A survey drone needs a rain cover over its frame, 120 a year; positions are in mm from the centre, y to the tail, heights from the ground. It rests on a frame plate at 348.9 under a battery tray at 353, whose M3 screws pass at (±88,-58/20/88) and (0,-52/150); 8.5 mm battery studs slide below the tray at x ±39 and ±83, y -22 to -6, and at x ±47 and ±75, y 94 to 110, and 7 mm bolt heads stand at (±82.5,117.7), (±65.8,137.6), (±97.8,130.5) and (±81.1,150.4). Battery plugs 26 mm wide face aft at x ±61, y -94, heights 358 to 366, with 10 mm wide battery catches passing above them at 368 to 376, a nose hood screws on at (±72,-130/-104), height 390, and reaches down the nose to 356.5 in front of a radar 58 mm wide, 384.9 high, at y -154 to -141, a 19 mm vent sticks on at (0,0), the belly joins at 328 in front, arching to 341 over a nose camera's lens at x 0, height 330, and at 258 aft, a keel plate closes the tail at 247 from y 109 on, and four arm hinges, 30 x 32 mm with side levers, leave at (±127,±172), 40° from x, heights 333 and 261.

Rain, sun and knocks ask for one smooth skin. I mould it in UV-stabilised PC-ABS, as the plain grade turns brittle outdoors, with 2 mm walls and 0.75° of draft, the walls leaning in from the seam so that the core draws downward. Four fairings run out over the hinges, each cut open at the side for its lever. The rear levers' thumb ears reach 15.5 mm above the arm axis when pressed, and would rub on a cut that ended there; the cuts end at 17 mm, which leaves the ears 1.5 mm.

The deck must not bend when the tray is screwed down. Eight 7 mm bosses reach the frame plate, so the screws clamp tray, boss and plate in one stack. Slots 9.7 mm wide clear the sliding studs, and 7.8 mm holes clear the bolt heads. Left open, all sixteen would let through rain that creeps under the tray, and a 44 V board lies below some of them. So each slot has a moulded cup below it with 1 mm walls and floor, the floor's top at 350.2, which is 0.8 mm under the studs and leaves 0.3 mm above the plate. Water that stays in a cup must be mopped out before frost, as ice would block the stud. The gap round each bolt head is filled with neutral-cure silicone sealant, wiped flush, before the tray goes on, as the acid from the common kind can craze PC-ABS.

In front the deck steps up to 380 mm, and four hollow towers carry the hood's screws at 390 mm. The radar stands higher than this deck, so deck and wall are cut away at the nose, down to 356.5 mm, and the hood closes the opening. The step's wall has two windows, 30 x 21 mm, for the battery plugs and catches. They lie across the draw, so slides form them.

The sprue enters at the middle of the deck. Drilling it out to 12 mm removes the mark and makes the hole under the vent.

The part in CadQuery (millimetres):

```python
"""Upper shell."""

import math
import cadquery as cq

CORNERS = {"front left": (-1, -1), "front right": (1, -1), "rear left": (-1, 1), "rear right": (1, 1)}
MOTOR_XY = 1150 / 2 / math.sqrt(2)
ARM_SWEEP = 40  # from the x axis
FRONT_Z, REAR_Z = 333, 261  # arm axes
HINGE_TO_MOTOR = 365
PLATE_T, ROOF_T = 2, 1.9
ROOT_H = 28
ROOT_HOLES = [(x, y) for x in (-69, -49) for y in (-13, 13)]
CEILING_Z = FRONT_Z + ROOT_H / 2
ROOF_Z = CEILING_Z + ROOF_T
KEEL_T = 3.04
KEEL_Z = REAR_Z - ROOT_H / 2 - KEEL_T
TRAY_POSTS = [*[(x, y) for x in (-88, 88) for y in (-58, 20, 88)], (0, -52), (0, 150)]
WALL, DRAFT = 2, math.tan(math.radians(0.75))
INSIDE_R, BOSS_R = WALL / 2, WALL / 4  # between moulded walls, and at the root of a boss
HULL_HALF, NOSE_Y, TAIL_Y = 110, -161, 162
SEAM_Z, SEAM_LOW_Z = 328, 258
SLOPE_Y = -100
BELLY_END_Y = 108
DECK_Z, HEAD_Y, HEAD_DECK_Z = 353, -90, 380
HOOD_JOINT = [(-170, 391), (-80, 380.5)]  # y, z
HOOD_TONGUE = [(41, 356.5, 18), (62, 384, 20), (90, 396), (90, 420)]
HOOD_SCREWS, HOOD_SEAT_Z = [(x, y) for x in (-72, 72) for y in (-130, -104)], 390
LENS_Z = 330
GATE_HOLE = 12  # where a sprue is drilled out
PACK_X = 61
PACK_Z = DECK_Z + PLATE_T
PACK_STUDS, PACK_TRAVEL = [(s * x, y) for s in (-1, 1) for x, y in ((22, -22), (14, 94))], 16  # a pack turned round finds no keyholes
STUD_WAY = 9.7
CUP_Z, CUP_T = 350.2, 1  # floor of the cups under the studs, which reach down to 351; thickness of floor and walls
PLUG_HALF = 13


def outline(points):
    """A wire through the corners (x, y) or (x, y, radius)."""
    corners, edges = [], []
    for k, p in enumerate(points):
        here, r = cq.Vector(*p[:2]), p[2] if len(p) > 2 else 0
        a, b = ((cq.Vector(*q[:2]) - here).normalized() for q in (points[k - 1], points[(k + 1) % len(points)]))
        half = a.getAngle(b) / 2
        reach = r / math.tan(half)
        corners.append([here + a * reach, here + (a + b).normalized() * (r / math.sin(half) - r), here + b * reach] if r else [here])
    for this, following in zip(corners, corners[1:] + corners[:1]):
        if len(this) > 1:
            edges.append(cq.Edge.makeThreePointArc(*this))
        if (following[0] - this[-1]).Length > 1e-6:
            edges.append(cq.Edge.makeLine(this[-1], following[0]))
    return cq.Wire.assembleEdges(edges)


def both(half):
    """The outline that is symmetric about x = 0."""
    return outline(half + [(-p[0], *p[1:]) for p in half[::-1] if p[0]])


def oblong(xs, ys, r=0):
    return outline([(xs[0], ys[0], r), (xs[1], ys[0], r), (xs[1], ys[1], r), (xs[0], ys[1], r)])


def about(middle, half):
    return middle - half, middle + half


def pad(wire, span, plane="XY"):
    """Extrudes an outline between two offsets of a plane."""
    work = cq.Workplane(plane).workplane(offset=span[0])
    return work.add(wire.moved(cq.Location(work.plane))).toPending().extrude(span[1] - span[0])


def tapered(first, second):
    """A drafted body between two like outlines."""
    return cq.Workplane(obj=cq.Solid.makeLoft([first, second], True))


def new_edges(body, *parts):
    """The edges of a body that lie on no edge of the parts it was made from."""
    old = cq.Compound.makeCompound([edge for part in parts for edge in part.edges().vals()])
    return body.edges().filter(lambda e: old.distance(cq.Vertex.makeVertex(*e.positionAt(0.5).toTuple())) > 1e-3)


def join(body, part, r):
    """Adds a part and rounds the edges at which it meets the body."""
    joined = body.union(part)
    return new_edges(joined, body, part).fillet(r)


def hollow_creases(solid, least=20):
    """The longer edges at which two faces meet in a hollow at more than this angle."""
    found = []
    for edge in solid.Edges():
        if edge.Length() <= 2 * WALL:
            continue
        middle = edge.positionAt(0.5)
        faces = edge.ancestors(solid, "Face").Faces()
        a, b = faces[0].normalAt(middle), faces[-1].normalAt(middle)
        if math.degrees(a.getAngle(b)) > least and solid.isInside(middle + (a - b) * 0.1):
            found.append(edge)
    return found


def arm_frame(sx, sy):
    """On the arm's axis at the motor: x outward, z up."""
    heading = sy * (90 - sx * (90 - ARM_SWEEP))
    return cq.Location((sx * MOTOR_XY, sy * MOTOR_XY, FRONT_Z if sy < 0 else REAR_Z), (0, 0, 1), heading)


SIGNS = list(CORNERS.values())
ROOTS = [arm_frame(sx, sy) * cq.Location((-HINGE_TO_MOTOR, 0, 0)) for sx, sy in SIGNS]
ROOT_SCREWS = [[(root * cq.Location((x, y, 0))).toTuple()[0][:2] for x, y in ROOT_HOLES] for root in ROOTS]
KEYHOLES = [(pack + x, y + PACK_TRAVEL / 2) for pack in (-PACK_X, PACK_X) for x, y in PACK_STUDS]


def hull_section(z, inset):
    """The plan at height z; the walls lean in from the seam, which falls toward the tail."""
    a, b = (inset + DRAFT * (z - seam) for seam in (SEAM_Z, SEAM_LOW_Z))
    plan = [(0, NOSE_Y + a, 500), (HULL_HALF - a, NOSE_Y + 8 + a, 40 - a), (HULL_HALF - b, 130 - 0.36 * b, 12 - b), (83 - 0.47 * b, TAIL_Y - b, 12 - b)]
    return both(plan).moved(cq.Location((0, 0, z)))


def shoulder(k, inset):
    """The fairing round a hinge base; its room runs on past the open end."""
    def section(x, lean):
        t = (-21 - x) / 49
        w, top = 21 + 6 * t - inset, 21 + 2 * t - inset
        half = [(w + 0.8, -22), (w - 1.2, top, 6 - inset)]
        return both(half).moved(ROOTS[k] * cq.Location((x, 0, 0), (0, 1, 0), -lean) * cq.Location(cq.Plane.named("YZ")))
    return tapered(section(-15 if inset else -21, 3 if inset else 1.5), section(-70 + inset, -3))


def lever_gap(k):
    """Room for the latch lever in the side of a fairing; a rear lever's thumb ear rises to 15.5."""
    sx, sy = SIGNS[k]
    profile = [(-43, -25), (-12, -25), (-14, 17), (-41, 17, 4)]
    return pad(outline(profile), (-sx * sy * 10, -sx * sy * 32), "XZ").val().moved(ROOTS[k])


def below_seam(lift=0.0):
    line = [(-220, SEAM_Z), (SLOPE_Y, SEAM_Z), (BELLY_END_Y + 0.3, SEAM_LOW_Z), (BELLY_END_Y + 1.3, KEEL_Z + KEEL_T), (220, KEEL_Z + KEEL_T)]
    zone = pad(outline([(y, z + lift) for y, z in line] + [(220, 180), (-220, 180)]), (-190, 190), "YZ")
    brow = [(17, SEAM_Z - 2 + 2 * lift), (0, LENS_Z + 16.5 + 2 * lift, 10)]  # the seam arches over the lens
    return zone.union(pad(both(brow), (150, 220), "XZ"))


def tongue_zone():
    zone = pad(both(HOOD_TONGUE), (130, 200), "XZ")
    return zone.intersect(pad(outline([(-200, 340), (-139, 340), (-134, 430), (-200, 430)]), (-120, 120), "YZ"))


def hood_zone():
    (y0, z0), (y1, z1) = HOOD_JOINT
    zone = pad(outline([(-200, z0), (y0, z0), (y1, z1), (-50, z1), (-50, 450), (-200, 450)]), (-160, 160), "YZ")
    return zone.union(tongue_zone())


def upper_body(inset):
    i = inset
    hull = tapered(hull_section(236, i), hull_section(398, i))
    top = HEAD_DECK_Z - i if i else 396
    back = [(HEAD_Y - i, DECK_Z - i, INSIDE_R + i), (HEAD_Y - i - DRAFT * (top - DECK_Z), top, 1.5 * INSIDE_R)]
    side = pad(outline([(-180, 230), (180, 230), (180, DECK_Z - i), *back, (-180, top)]), (-130, 130), "YZ")
    body = hull.intersect(side)
    if i == WALL:
        body = new_edges(body, hull, side).fillet(INSIDE_R)
    for k in range(4):
        body = body.union(shoulder(k, i))
    return body


def dock_window(x):
    return oblong(about(x, PLUG_HALF + 2), (PACK_Z + 1, HEAD_DECK_Z - 3), 2)


def hood_towers(inset):
    foot = HEAD_DECK_Z - 0.5
    return cq.Workplane(obj=cq.Compound.makeCompound([
        cq.Solid.makeCone(5.8 - inset, 5.4 - inset, HOOD_SEAT_Z - foot, cq.Vector(x, y, foot - inset), cq.Vector(0, 0, 1))
        for x, y in HOOD_SCREWS
    ]))


def level(z):
    return cq.Workplane("XY", origin=(0, 0, z))


def upper_shell_moulding():
    shell = upper_body(0).cut(upper_body(WALL))
    rim = [[(0, NOSE_Y + i, 500), (HULL_HALF - i, NOSE_Y + 8 + i, 40 - i), (HULL_HALF - i - 0.2, HEAD_Y - i, 2)] for i in (2.8, 2.5)]
    well = tapered(both(rim[0]).moved(cq.Location((0, 0, HEAD_DECK_Z))), both(rim[1]).moved(cq.Location((0, 0, 398))))
    well = well.faces("<Z").edges().fillet(INSIDE_R)
    shell = shell.cut(well).cut(hood_zone()).cut(below_seam(0.2))
    for k in range(4):
        shell = shell.cut(lever_gap(k))
    shell = shell.newObject(hollow_creases(shell.solids().val())).fillet(INSIDE_R)  # roots of the fairings

    posts = level(ROOF_Z).pushPoints(TRAY_POSTS).circle(3.5).extrude(DECK_Z - ROOF_Z - 1)
    shell = join(shell, posts, BOSS_R)
    cup_w = STUD_WAY + 2 * CUP_T
    cups = (  # cups that keep rain from the boards
        level(CUP_Z - CUP_T)
        .pushPoints(KEYHOLES)
        .slot2D(PACK_TRAVEL + cup_w, cup_w, 90)
        .extrude(DECK_Z - 1 - CUP_Z + CUP_T)
    )
    shell = join(shell, cups, BOSS_R)
    for points, d in ((TRAY_POSTS, 3.6), (ROOT_SCREWS[2] + ROOT_SCREWS[3], 7.8)):  # sealant fills the gap round the bolt heads
        shell = shell.cut(level(ROOF_Z).pushPoints(points).circle(d / 2).extrude(8))
    shell = shell.cut(level(CUP_Z).pushPoints(KEYHOLES).slot2D(PACK_TRAVEL + STUD_WAY, STUD_WAY, 90).extrude(8))

    shell = join(shell, hood_towers(0), INSIDE_R).cut(hood_towers(WALL))
    shell = shell.cut(level(HOOD_SEAT_Z).pushPoints(HOOD_SCREWS).circle(1.7).extrude(-WALL))
    for x in (-PACK_X, PACK_X):
        shell = shell.cut(pad(dock_window(x), (-HEAD_Y - 1, -HEAD_Y + 4), "XZ"))
    return shell


result = upper_shell_moulding().cut(level(DECK_Z).circle(GATE_HOLE / 2).extrude(-WALL))
```
